What's wanted is the rear bearing of a small lead screw. It carries the journal and takes the thrust when the screw pushes. Datum: the screw's axis, and the front face of the housing rib that holds the bearing, positive to the rear.

The journal is moulded polyamide, 2.8 mm across, and ends at 2.1 mm. A steel washer, 6 mm outside, 3.06 mm inside and 0.5 mm thick, runs ahead of your part; its rear face should stand at -1.05 mm. The rib is 2 mm thick and split on the axis between two ABS shells, which clamp the part. Its seat is 6 mm high and 4.8 mm wide, with round ends.

Thrust is 51 N at stall and 220 N in a knock. The part mustn't turn. It works in grease and damp air at -40 to +80 °C. We need 100,000 a year.

The thrust decides the front of this part. I give it a flange 1 mm thick, 9 mm high and 6 mm wide, so the whole washer rests on it: 220 N over about 21 mm² is 10 MPa. The flange overlaps the seat by about 22 mm², which puts a similar pressure on the ABS rib.

Behind the flange, a body 2 mm long fills the seat. Its oblong shape, 6 x 4.8 mm, keeps it from turning without a key or pin.

Acetal slides well against the polyamide journal, and the shape draws straight from a two-plate mould parted under the flange. The bore is 3 mm, 0.2 mm over the journal. The journal swells in damp air and the shells squeeze the bush, so a closer fit could pinch the screw.

The part in CadQuery (millimetres):

```python
"""Rear bush. Carries the screw's rear journal, and takes its push from the washer.

Here z runs forward, against the brief's datum; z = 0 is the flange's rear face, at -0.05 mm from the rib's front face.
"""

import cadquery as cq

JOURNAL_PLAY = 0.2  # across the screw's moulded journals, which swell in damp air and run in clamped bushes
BEARING_T = 2
REAR_JOURNAL_D = 2.8
WASHER_D = 6
PLATE_T = 1
REAR_BUSH_W, REAR_BUSH_H, BUSH_FLANGE_H = 4.8, 6, 9  # oblong, so that it can't turn

bush = (
    cq.Workplane("XY")
    .slot2D(BUSH_FLANGE_H, WASHER_D, 90)
    .extrude(PLATE_T)
    .faces("<Z")
    .workplane()
    .slot2D(REAR_BUSH_H, REAR_BUSH_W, 90)
    .extrude(BEARING_T)
    .faces("<Z")
    .workplane()
    .hole(REAR_JOURNAL_D + JOURNAL_PLAY)
)

result = bush
```
